When a welding robot overruns its turning range, a lug under the turret must push against one of two polyurethane blocks, and this part passes the blow on. It lies between the blocks in a straight trough in the base, 40 mm wide and 159 mm long between end walls, with side walls 10 mm high. Each block is 50 mm long when free, 40 mm wide and 40 mm high, and should sit squeezed by about half a millimetre. Measured from the trough's floor, the lug's end face passes at 50 mm and the turret's underside at 68 mm. From either side the lug's flank arrives square to the trough, 10 mm short of its middle. The blow is 260 J over a 22 mm stroke, about 24 kN at its peak, in a closed, dry space. 1,000 a year.

The lug strikes above the blocks, so the part must carry the blow down without tipping. I mill it from C45 bar and blacken it.

The body is 60 mm long: 159 less two blocks leaves 59, which squeezes each by 0.5 mm. It is 39.5 mm wide, for 0.5 mm of play in the trough.

A tongue 20 mm thick stands on top, so either flank meets it flat. It ends at 64 mm, 4 mm under the turret, and the lug bears on 14 mm of its height. Bending at its root is 24,000 × 8 / (39.5 × 20² / 6) = 73 MPa, which C45 carries easily.

The shoulders beside the tongue lie at 49 mm, 1 mm under the lug. If the slider starts to tip, its shoulder meets the lug and stops. Two straight cuts form tongue and shoulders, and the part is the same from both ends.

The model, in CadQuery:

```python
"""Stop slider."""

import cadquery as cq

STOP_BUFFER = (40, 50, 40)
SLIDER_L, SLIDER_H, TONGUE_T, TONGUE_H = 60, 49, 20, 15

SLIDER_CUTS = (
    cq.Workplane("XY")
    .workplane(offset=SLIDER_H)
    .pushPoints([(0, side * (TONGUE_T / 2 + 13)) for side in (1, -1)])
    .rect(STOP_BUFFER[0] + 24, 26)
    .extrude(TONGUE_H + 1)
)

piece = (
    cq.Workplane("XY")
    .rect(STOP_BUFFER[0] - 0.5, SLIDER_L)
    .extrude(SLIDER_H + TONGUE_H)
    .edges("|Z")
    .fillet(2)
    .cut(SLIDER_CUTS)
)

result = piece
```
